A nightstand's drawer front is a flat board, 394 × 147 mm, with a panel of woven webbing glued to the middle of its face. The webbing is 365 × 119 mm and 1 mm thick, has 7 mm corner radii, and may lie up to 1 mm off its place. This piece goes over both: it must hide and hold the webbing's cut edge, show as much weave as it can, and bring the face 3 mm forward of the board, level with the cabinet. A 1 mm edge strip will run round the outside and cover the seam. A knob stands in the centre and needs room for fingers. Hands and damp cloths touch it daily, but it carries no load. Two go into each of 3,000 nightstands a year.

The 3 mm has to cover the webbing and still bond to the board, so I rout a step into the rear of a 3 mm faced MDF sheet. The rebate is 1 mm deep for the webbing and measures 367 × 121 mm, which gives it 1 mm of room a side. Its corners are 8 mm, the webbing's 7 plus that room.

The window is 345 × 99 mm with 6 mm corners, large enough for a router cutter. The lip laps the webbing by 10 mm, and by 9 at the least when the panel lies off centre. Outside the rebate, a land 13 mm wide or more is glued straight to the board.

That leaves a lip only 2 mm thick. It would be frail alone, but it is glued down to the webbing. The window's rim is bare MDF after routing, so it gets a tinted lacquer.

The model, in FreeCAD:

```python
"""Cane frame. Its rebated rear face is on z = 0."""

import FreeCAD as App
import Part
from FreeCAD import Vector

WIDTH = 430
BOARD, BAND = 15, 1
INNER = WIDTH - 2 * BOARD
GAP, FRONT_H = 2, 149
FRONT_W = INNER - 2 * GAP
FIELD_W, FIELD_H, FIELD_R = 345, 99, 6
FRAME_T = 3  # a frame glued on each front makes up its thickness and traps the cane; the bands cover the seam
CANE_T, CANE_LAP, CANE_PLAY, CANE_R = 1, 10, 1, 7  # its cut edge lies in a rebate, under the frame's lip
CANE_W, CANE_H = FIELD_W + 2 * CANE_LAP, FIELD_H + 2 * CANE_LAP
REBATE_W, REBATE_H, REBATE_R = CANE_W + 2 * CANE_PLAY, CANE_H + 2 * CANE_PLAY, CANE_R + CANE_PLAY


def plate(w, h, t):
    return Part.makeBox(w, h, t, Vector(-w / 2, -h / 2, -t))


def round_corners(shape, r):
    upright = [e for e in shape.Edges if abs(e.tangentAt(e.FirstParameter).z) > 0.9]
    return shape.makeFillet(r, upright)


field = round_corners(plate(FIELD_W, FIELD_H, FRAME_T), FIELD_R)
rebate = round_corners(plate(REBATE_W, REBATE_H, CANE_T), REBATE_R)

cane_frame = plate(FRONT_W - 2 * BAND, FRONT_H - 2 * BAND, FRAME_T).cut(field).cut(rebate)

result = cane_frame
Part.show(result)
```
